- Seals the cover of an electrical box against spray and condensation.
- Datum: the centre of the box's rim.
- Rim: 195 x 145 outside with 6 mm corners and a wall 2.5 thick. Four screw bosses, 8.5 across, stand level with it at 91 and 66 from the datum.
- Cover: flat underneath, with round stops 6.4 across on the same four centres. They hold it 2 mm above the rim.
- The cover is opened now and then for service, and the seal should survive that.
- Light closing force, since the screws bite in plastic.
- 4,000 a year.

Closed-cell foam seals at low pressure and keeps water out even at a cut edge, which suits screws in plastic. The stops leave 2 mm, so a 3 mm sheet is squeezed by a third.

The outline follows the rim, 195 x 145 mm. A strip as narrow as the 2.5 mm wall would be floppy and hard to place. This one is 11 mm wide, which also covers the tops of the screw bosses.

Four 6.4 mm holes let the stops through to the bosses. At least 3 mm of foam remains outside each hole, so the seal runs unbroken round the screws.

The shape is flat, so a steel-rule die cuts it in one stroke.

CAD program (FreeCAD, mm):

```python
"""Box gasket."""

import FreeCAD as App
import Part
from FreeCAD import Vector

BOX_L = 195
BOX_W = 145
BOX_SCREWS = [(x * (BOX_L / 2 - 6.5), y * (BOX_W / 2 - 6.5)) for x in (-1, 1) for y in (-1, 1)]
GASKET_W = 11
GASKET_T = 3
COVER_STOP_D = 6.4


def rounded_plate(length, width, radius):
    plate = Part.makeBox(length, width, GASKET_T, Vector(-length / 2, -width / 2, 0))
    corners = [e for e in plate.Edges if abs(e.tangentAt(e.FirstParameter).z) > 0.99]
    return plate.makeFillet(radius, corners)


opening = rounded_plate(BOX_L - 2 * GASKET_W, BOX_W - 2 * GASKET_W, 3)

screws = [Part.makeCylinder(COVER_STOP_D / 2, GASKET_T, Vector(x, y, 0)) for x, y in BOX_SCREWS]

result = rounded_plate(BOX_L, BOX_W, 6).cut([opening] + screws)

Part.show(result)
```
